Design the front touch bumper for a round indoor robot of 10 kg that may meet a wall at 0.7 m/s. Datum: the base's vertical axis, floor at z = 0, front at -y, in mm.

It wraps a tub of 168 radius. Above it, a lid rim of 172 radius starts at z = 68. A fixed skirt, 351.5 across and z 26 to 67.5, takes over at y = -26. The bumper slides back 4, may skew when hit at one side, and returns. It rides on two 4 mm shoulder screws at (±90, -118), with 6 clear under their heads from z = 47.8.

Three switches at x = -90, 0 and 90 lie behind wall slots 24 wide, z 47.5 to 54. The fixed stops beside them face forward at y = -103.6, -118.6 and -103.6; each switch trips 0.5 before its stop. Two springs, 8 across and 17 long, start at (±40, -150, 55). Two a year.

The bumper has to touch first, work three switches and survive a knock of 0.5 x 10 x 0.7² = 2.5 J. I sinter it in PA12, which is tough and gives shell, tabs and spring pegs in one piece.

The shell is 2.5 thick and set 1.5 forward, so its front stands 5.25 ahead of the lid's rim and still 1.25 ahead when pushed in. A lip at the top narrows the gap before that rim from 2.75 to 1 in front. It can't close it: in a hard knock, 4.8 back, the lip already passes the tub by only 0.2. Three tabs, 20 wide and 5.5 thick, reach through the wall slots with 2 to spare at each side, which allows the skew. They end 4 short of the stops. The outer two have 9 x 4.6 slots for the shoulder screws.

Below z = 34 the front is thickened to about 4.5. If a hard knock bends the stops by 0.8, this band lands on the tub and takes the rest. The ends stop at y = -33, 7 short of the fixed skirt.

The model, in build123d:

```python
"""Bumper."""

from build123d import *

WALL = 2.5  # printed shells
PLAY = 0.3  # between printed pieces that move or nest
BASE_R, BASE_H = 351.5 / 2, 90
TUB_R = 168
SKIRT_Z = 26
SEAM_Z = 67.5
SKIRT_Y = -26  # where the fixed skirt takes over from the bumper
BUMP, BUMPER_AHEAD, BUMPER_LIP_R = 4, 1.5, 171.5
BUMPER_END_GAP = 7
TAB_Z, TAB_T, TAB_W, TAB_X = 48, 5.5, 20, 90
GUIDE_Y = -118
LAND_X, LAND_TOP, LAND_LATE = 110, 34, 0.8  # in a hard knock the switches' stops give way so far, and the bumper lands on the chassis
BUMP_SWITCHES = [(-TAB_X, -95), (0, -110), (TAB_X, -95)]
SWITCH_STOP = 8.6  # from its screws to the stop on its own pillar: it trips at 9.1, and its lever bottoms at 8.3
BUFFER_X = 40
BUFFER_Z = 55
BUFFER_Y = -150
BUFFER_D = 8
BUFFER_L = 17
UP = (0, 0, 1)
DOWN = (0, 0, -1)
FRONT = (0, -1, 0)
BACK = (0, 1, 0)
SIDES = (1, -1)
STANDING = (Align.CENTER, Align.CENTER, Align.MIN)
CUT, KEEP = Mode.SUBTRACT, Mode.INTERSECT


def at(point, way=UP):
    """The place at a point whose z axis looks that way."""
    return Plane(origin=point, z_dir=way).location


def mirrored(points):
    return [(side * x, y) for x, y in points for side in SIDES]


def both(half):
    return -half, half


def around(middle, size):
    return middle - size / 2, middle + size / 2


def block(x, y, z, mode=Mode.ADD):
    """A box between three pairs of coordinates."""
    with Locations((sum(x) / 2, sum(y) / 2, sum(z) / 2)):
        Box(*(abs(b - a) for a, b in (x, y, z)), mode=mode)


def rods(d, length, points, way=UP, mode=Mode.ADD):
    """Cylinders that start at the points and run that way."""
    with Locations(*[at(point, way) for point in points]):
        Cylinder(d / 2, length, align=STANDING, mode=mode)


def holes(d, depth, points, way=DOWN):
    rods(d, depth, points, way, CUT)


def rounded(points):
    """A polygon through (x, y, corner radius)."""
    with BuildSketch() as outline:
        with BuildLine():
            Polyline(*[p[:2] for p in points], close=True)
        make_face()
        for x, y, r in points:
            if r:
                fillet(outline.vertices().sort_by_distance((x, y, 0))[0], r)
    return outline.sketch


def turned(*points, mode=Mode.ADD):
    """A body of revolution about z through (radius, z) or (radius, z, corner radius)."""
    revolve(Plane.XZ * rounded([(*p, 0)[:3] for p in points]), Axis.Z, mode=mode)


GUIDES = mirrored([(TAB_X, GUIDE_Y)])

middle, front = [(0, -BUMPER_AHEAD, 0)], -BASE_R - BUMPER_AHEAD
with BuildPart() as room:
    rods(2 * (BASE_R - WALL), SEAM_Z - WALL, middle)
    rods(2 * BUMPER_LIP_R, BASE_H, middle)  # a lip narrows the gap before the lid's rim
    block(both(LAND_X), (front, 0), (0, LAND_TOP), CUT)  # this band lands on the chassis
    rods(2 * TUB_R, LAND_TOP, [(0, -BUMP - LAND_LATE, 0)])
    for x, y in BUMP_SWITCHES:  # tabs that guide the bumper and work its switches
        block(around(x, TAB_W), (front, y - SWITCH_STOP - BUMP), (TAB_Z, TAB_Z + TAB_T), CUT)
    holes(BUFFER_D, 10, [(side * BUFFER_X, BUFFER_Y - BUFFER_L, BUFFER_Z) for side in SIDES], FRONT)
with BuildPart() as disc:
    turned((0, SKIRT_Z), (BASE_R, SKIRT_Z, 2), (BASE_R, SEAM_Z, 1), (0, SEAM_Z))
with BuildPart() as bumper:
    with Locations(*middle):
        add(disc.part)
    block(both(BASE_R + 1), (front - 1, SKIRT_Y - BUMPER_END_GAP), (0, BASE_H), KEEP)
    add(room.part, mode=CUT)
    rods(BUFFER_D - 2, 4, [(side * BUFFER_X, BUFFER_Y - BUFFER_L, BUFFER_Z) for side in SIDES], BACK)  # spring pegs
    with BuildSketch(Plane.XY.offset(TAB_Z)):
        with Locations(*[(x, y - (BUMP + 1) / 2) for x, y in GUIDES]):
            SlotOverall(4 + BUMP + 1, 4 + 2 * PLAY, rotation=90)
    extrude(amount=TAB_T, mode=CUT)

result = bumper.part
```
